- Keeps coolant and chips out of a robot's elbow, between a cast lid and the housing.
- Housing side: a flat machined face round an opening of 178 × 134 mm with 6 mm corners.
- Lid side: a machined rim 4 mm wide, 216 × 148 mm outside with 18 mm corners, wider round the screws.
- Four M6 screws on a rectangle of 192 × 124 mm, centred on the opening, clamp the joint.
- The lid comes off for service, and the seal should go back on.
- Oily coolant mist. Two for each robot, 3,000 a year.

Both faces are machined, so a thin flat gasket is enough. I choose 1 mm NBR sheet, which stands oil and coolant. Squeezed by 15% it settles at 0.85 mm.

The outline follows the lid outside and the opening inside. That makes the band 7 mm wide on the long sides and 19 mm at the ends, so the lid's 4 mm rim always lands on rubber.

Four 6.6 mm holes take the screws, which also hold the gasket in place while the lid goes on. The narrowest bridge, from a hole to the opening, is 96 − 89 − 3.3 = 3.7 mm.

A steel-rule die cuts outline, window and holes in one stroke, and costs little at this volume.

The part in CadQuery (millimetres):

```python
"""Elbow gasket."""

import cadquery as cq

CLEAR = {3: 3.4, 4: 4.5, 5: 5.5, 6: 6.6, 8: 9, 10: 11, 12: 13.5, 16: 18}
ELBOW_COVER = dict(size=(216, 148), r=18, gasket=1, screws=(192, 124), window=(178, 134), corner=6)


def pad(size, r, thick):
    """A rectangular plate with round corners."""
    return cq.Workplane("XY").rect(*size).extrude(thick).edges("|Z").fillet(r)


c = ELBOW_COVER

result = (
    pad(c["size"], c["r"], c["gasket"])
    .cut(pad(c["window"], c["corner"], c["gasket"]))
    .faces(">Z")
    .workplane(origin=(0, 0, 0))
    .rect(*c["screws"], forConstruction=True)
    .vertices()
    .hole(CLEAR[6])
)
```
